Beakers stand on this part of a heated magnetic stirrer, and heat and a magnetic field reach them through it. Sizes are in mm from the centre of its upper surface.

- Beakers: flat-bottomed, 50 to 105 across; design load 15 N.
- A flat heater pack, 121 across and 5.4 thick, lies against the underside. It hangs on M3 studs at (±28, ±28), with an earth stud at (14, 48); all five are welded to this part.
- Rotating magnets end 8.5 below the surface and drag a stir bar lying on it. Nothing here may short their field.
- The roof of the case is 23 below the surface and has openings out to a radius of 61. Small spills should stay on the plate, and what runs over must drip outside those openings.
- Up to 330 °C in a fault; wiped cold with 70% ethanol.
- Yearly need: 4,000.

I draw this plate from 0.8 mm stainless 304. It isn't magnetic, bears 330 °C and ethanol, and is thick enough for M3 weld studs while taking little of the 8.5 mm between magnets and bar. A draw tool is needed, because rim and skirt are one continuous form.

The flat is about 111 mm across, so a 105 mm beaker has 3 mm to spare all round. Outside it the sheet rises 1.3 mm to a rim that holds small spills. The rim is 124 mm across, which leaves 122.4 mm inside the skirt for the 121 mm pack.

The skirt reaches about 4 mm below the pack and hides its edge. Its end flares out by 2 mm to a radius of 64 mm, so its edge lies 3 mm outside the outermost openings. That is a narrow margin, and a large spill can still run back across the roof.

Corners are rounded to 2.4 mm on the outer face, three thicknesses, so that the sheet draws without tearing.

The model, in CadQuery:

```python
"""Plate top."""

import math

import cadquery as cq

PLATE_T = 0.8
PLATE_R, FLAT_R, RIM_W, RIM_H, SKIRT_H, FLARE = 62, 56, 3.2, 1.3, 7.5, 2
PRESS_R = 3 * PLATE_T


def strip(points, radius, thickness, plane):
    """The section of a formed sheet: the points are its left face."""
    pts = [cq.Vector(x, y) for x, y in points]
    dirs = [(b - a).normalized() for a, b in zip(pts, pts[1:])]
    across = [cq.Vector(d.y, -d.x) * thickness for d in dirs]

    # start and end of the arc at each bend
    bends = []
    for p, d0, d1 in zip(pts[1:-1], dirs, dirs[1:]):
        t = radius * math.tan(d0.getAngle(d1) / 2)
        bends.append((p - d0 * t, p + d1 * t))

    # left face
    section = cq.Workplane(plane).moveTo(pts[0].x, pts[0].y)
    for start, end in bends:
        section = section.lineTo(start.x, start.y).tangentArcPoint(
            (end.x, end.y), relative=False
        )
    section = section.lineTo(pts[-1].x, pts[-1].y)

    # right face, back to the start
    corner = pts[-1] + across[-1]
    section = section.lineTo(corner.x, corner.y)
    for i in reversed(range(len(bends))):
        start = bends[i][0] + across[i]
        end = bends[i][1] + across[i + 1]
        section = section.lineTo(end.x, end.y).tangentArcPoint(
            (start.x, start.y), relative=False
        )
    corner = pts[0] + across[0]
    return section.lineTo(corner.x, corner.y).close()


def plate_top_profile():
    return [(0, 0), (FLAT_R, 0), (PLATE_R - RIM_W, RIM_H), (PLATE_R, RIM_H), (PLATE_R, -SKIRT_H), (PLATE_R + FLARE, -SKIRT_H - FLARE)]


result = strip(plate_top_profile(), PRESS_R, PLATE_T, "XZ").revolve(
    360, (0, 0, 0), (0, 1, 0)
)
```
